A 150 W motor's armature is built on this part, which also drives a gearbox through a brake. From its free end it carries a 10 mm bore bearing (0 to 9 mm), a 55 mm core with 12 mm bore (from 33.5), a 19 mm commutator with 13 mm bore (from 99.5), a second 10 mm bearing (122 to 131), an 8 mm brake driver turned by a flat 3 mm off the axis (from 136.5), and a loose pinion with 6 mm bore (148.6 to 162.1), kept on by a circlip. Core and commutator go on from the free end; the pinion's teeth push sideways with 84 N at about 156 mm, at 3,000 rpm, and 5,000 are made a year.

Everything on the motor's side goes on from one end, so the diameters climb from there: 10, 12, 13 and 14 mm. Core and commutator each get a knurled seat and stop at a shoulder of their own. The 14 mm collar also backs the second bearing. Beyond it the shaft steps down again to 9, 8 and 6 mm.

The overhung end decides the strength. The worst place is the start of the driver's seat, 20 mm from the 84 N, where the flat leaves a section modulus of 42 mm³. It sees 84 × 20 / 42 = 40 MPa, which 42CrMo4 carries easily. Turning against a centre suits a part 165 mm long and this slim. Plain end faces would give the centre nothing to run in, so each end has a 60° centre hole, 1.6 mm with a 3.35 mm mouth and 3.5 mm deep. The pinion's end is the tighter one: its face is 5.2 mm across, which leaves 0.9 mm round the mouth, and 1.7 mm of wall is left under the circlip's groove.

The bearing seats are ground to 10.01 mm for a tight fit, and the pinion's to 5.97 mm so that it turns freely. The driver's flat is milled, and a 5 mm groove takes the circlip.

The model, in CadQuery:

```python
"""Motor shaft. Core and commutator each have a knurled seat, drawn plain, and a shoulder; a flat turns the brake's driver.

Z runs along the shaft from the free end, which lies at z = -180; the names in X_ are places on Z.
"""

import cadquery as cq

RUNNING = 0.03
X_DRIVER = -43.5
DRIVER_SEAT = 8
DRIVER_FLAT = 3
BRAKE_FLANGE = 2.5
DOG_L = 9.5
X_DOGS = X_DRIVER + BRAKE_FLANGE
X_MOTOR_PINION, MOTOR_PINION_W, PINION_SEAT = X_DOGS + DOG_L + 0.1 + BRAKE_FLANGE, 11, 6
X_CIRCLIP, CIRCLIP_GROOVE, CIRCLIP_T = X_MOTOR_PINION + MOTOR_PINION_W + 0.2, 5, 0.7
X_CAN_FRONT = -168
END_BORE_DEPTH = 13.5
BEARING_BORE = 10
BEARING_W = 9
WAVE_H = 1.5
X_DRIVE_BEARING = -58
X_END_BEARING = X_CAN_FRONT - END_BORE_DEPTH + WAVE_H
SHAFT_D, SHAFT_NECK, SHAFT_COLLAR_D, COMMUTATOR_SEAT = 12, 9, 14, 13
COMMUTATOR_L = 19
X_COMMUTATOR = -61.5
CORE_L = 55
END_TURNS = 11
X_CORE = X_COMMUTATOR - COMMUTATOR_L - END_TURNS - CORE_L
CENTRE_D, CENTRE_MOUTH, CENTRE_DEPTH = 1.6, 3.35, 3.5  # of the centre holes for turning


def section(points):
    """Half the section of a round piece, from (diameter, z) corners."""
    return cq.Workplane("XZ").polyline([(d / 2, z) for d, z in points]).close()


def round_cutter(points):
    return section(points).revolve(360, (0, 0, 0), (0, 1, 0))


def groove(d, start, end, outside=80):
    return round_cutter([(d, start), (outside, start), (outside, end), (d, end)])


def centre_hole(end, way):
    """A 60 degree centre hole in the face at z = end; way is 1 if it runs up from there, and -1 if down."""
    cone, point = (CENTRE_MOUTH - CENTRE_D) / 2 * 3**0.5, CENTRE_D / 2 / 3**0.5
    return round_cutter([(0, end), (CENTRE_MOUTH, end), (CENTRE_D, end + way * cone), (CENTRE_D, end + way * (CENTRE_DEPTH - point)), (0, end + way * CENTRE_DEPTH)])


X_SHAFT_END, X_DRIVER_END = X_CIRCLIP + 2.5, X_DOGS + DOG_L - 0.2
SHAFT_FITS = (BEARING_BORE + 0.01, PINION_SEAT - RUNNING)  # ground
SHAFT_CAP_END = [(BEARING_BORE - 1, X_END_BEARING), (SHAFT_FITS[0], X_END_BEARING + 0.5), (SHAFT_FITS[0], X_END_BEARING + BEARING_W), (SHAFT_D - 0.6, X_END_BEARING + BEARING_W), (SHAFT_D - 0.2, X_END_BEARING + BEARING_W + 0.5)]
SHAFT_SEATS = [(SHAFT_D - 0.2, X_CORE - 1), (SHAFT_D + 0.02, X_CORE), (SHAFT_D + 0.02, X_CORE + CORE_L), (COMMUTATOR_SEAT - 0.1, X_CORE + CORE_L), (COMMUTATOR_SEAT - 0.1, X_COMMUTATOR - COMMUTATOR_L - 1),
               (COMMUTATOR_SEAT + 0.02, X_COMMUTATOR - COMMUTATOR_L), (COMMUTATOR_SEAT + 0.02, X_COMMUTATOR), (SHAFT_COLLAR_D, X_COMMUTATOR)]
SHAFT_DRIVE_END = [(PINION_SEAT - 0.8, X_SHAFT_END), (SHAFT_FITS[1], X_SHAFT_END - 0.4), (SHAFT_FITS[1], X_DRIVER_END), (DRIVER_SEAT - 0.8, X_DRIVER_END), (DRIVER_SEAT, X_DRIVER_END - 0.4), (DRIVER_SEAT, X_DRIVER),
                   (SHAFT_NECK, X_DRIVER), (SHAFT_NECK, X_DRIVE_BEARING + BEARING_W + 1.5), (SHAFT_FITS[0], X_DRIVE_BEARING + BEARING_W + 0.5), (SHAFT_FITS[0], X_DRIVE_BEARING), (SHAFT_COLLAR_D, X_DRIVE_BEARING)]
SHAFT_GROOVE = (CIRCLIP_GROOVE, X_CIRCLIP, X_CIRCLIP + CIRCLIP_T + 0.05)

shaft = (
    section([(0, X_END_BEARING), *SHAFT_CAP_END, *SHAFT_SEATS, *SHAFT_DRIVE_END[::-1], (0, X_SHAFT_END)])
    .revolve(360, (0, 0, 0), (0, 1, 0))
    .cut(groove(*SHAFT_GROOVE))
)
for end, way in ((X_END_BEARING, 1), (X_SHAFT_END, -1)):
    shaft = shaft.cut(centre_hole(end, way))
flat = (
    cq.Workplane("XY", origin=(DRIVER_FLAT, 0, X_DRIVER))
    .box(2, DRIVER_SEAT, X_DRIVER_END - X_DRIVER, centered=(False, True, False))
)

result = shaft.cut(flat)
```
